The top edge of a delivery robot's steel body needs a rim on its left side. The rim carries a tube frame for the trays and borders a sealed tray.

Datum: robot's centre, x left, y rear; z = 0 at the rim's top.

- Body outline: 390 × 586 mm, corners R20. The shell is 1.2 mm thick, and its edge lies at z −2.
- Frame: a 25 mm wide rail centred on x 182.5, held by M5 screws from above at y −162, 23 and 208. It pulls up with 190 N or presses down with 400 N, and can tilt sideways with 35 N·m.
- Tray: its side lies at x 169 and is sealed to this part to 10 mm depth.
- Two cross bearers have tabs 20 mm wide and 1.2 mm thick, top at z −16, at y −140 and 120.
- A sheet to be welded on below lies at z −36.8, in front of y −20 only.
- Nothing may drip through into the electronics. 200 a year.

An angle does all these jobs with one fold. Its flat lies on the shell's edge and follows the body's outline, R20 corners included. Its leg hangs down beside the tray, with the inner face at x 169.5. That leaves a 0.5 mm joint for the sealant.

The leg is 36.8 mm deep. In front of y −20 it is welded to the sheet below and closes a box. Behind that, the bearer at y 120 braces it, and the frame's 35 N·m of tilt needs a proof load.

I use 2 mm DC01, laser-cut and folded: thick enough for pressed-in nuts, and easy to weld to the shell. The three 6.4 mm holes take M5 nuts with closed ends, so a spill that follows a screw stops there.

Two slots in the leg, 20.3 × 2 mm, take the bearers' tabs and place them for welding. The leg stops 0.3 mm short of the shell at each end. Both gaps are open from above, so they must be welded shut or filled with the tray's sealant, over the whole width of the bend; otherwise a spill drips through them into the electronics.

The part in CadQuery (millimetres):

```python
"""Left sill."""

import cadquery as cq

SKIN = 1.2
GAUGE = 2
CLINCH = {3: (4.2, 6.3, 1.5), 4: (5.4, 7.9, 2), 5: (6.4, 8.7, 2)}  # self-clinching nuts: hole, body, height
TAB_W, TAB_PLAY = 20, 0.3  # tabs and slots that place the body's sheets for welding
WIDTH, LENGTH, CORNER = 390, 586, 20
CEILING_Z = 347
SILL_Z = 385
INNER_Y = LENGTH / 2 - SKIN
SILL_X = 169.5
SILL_ROOT_X, SILL_DEPTH = SILL_X + 2 * GAUGE, SILL_Z - CEILING_Z - SKIN
BEARER_YS = (-140, 120)
TRAY_H = 16
BOTTOM_TRAY_Z = SILL_Z - TRAY_H
TUBE_W = 25
FRAME_X = (WIDTH - TUBE_W) / 2
FOOT_SCREW_YS = [-162 + 185 * k for k in range(3)]

end = INNER_Y - TAB_PLAY

plate = (
    cq.Workplane("XY")
    .box(WIDTH / 2 - SILL_ROOT_X, LENGTH, GAUGE, centered=(False, True, False))
    .translate((SILL_ROOT_X, 0, -GAUGE))
    .edges("|Z and >X")
    .fillet(CORNER)
)

flange = (
    cq.Workplane("XZ")
    .moveTo(SILL_ROOT_X + 1, 0)
    .lineTo(SILL_ROOT_X, 0)
    .tangentArcPoint((SILL_X, -2 * GAUGE), relative=False)
    .lineTo(SILL_X, -SILL_DEPTH)
    .lineTo(SILL_X + GAUGE, -SILL_DEPTH)
    .lineTo(SILL_X + GAUGE, -2 * GAUGE)
    .tangentArcPoint((SILL_ROOT_X, -GAUGE), relative=False)
    .lineTo(SILL_ROOT_X + 1, -GAUGE)
    .close()
    .extrude(end, both=True)
)

foot_holes = (
    cq.Workplane("XY")
    .pushPoints([(FRAME_X, y) for y in FOOT_SCREW_YS])
    .circle(CLINCH[5][0] / 2)
    .extrude(-GAUGE)
)

# the bearers' tabs lie in these
slots = (
    cq.Workplane("YZ", origin=(SILL_X, 0, 0))
    .pushPoints([(y, BOTTOM_TRAY_Z - SILL_Z - SKIN + GAUGE / 2) for y in BEARER_YS])
    .rect(TAB_W + TAB_PLAY, GAUGE)
    .extrude(GAUGE)
)

result = plate.union(flange).cut(foot_holes).cut(slots)
```
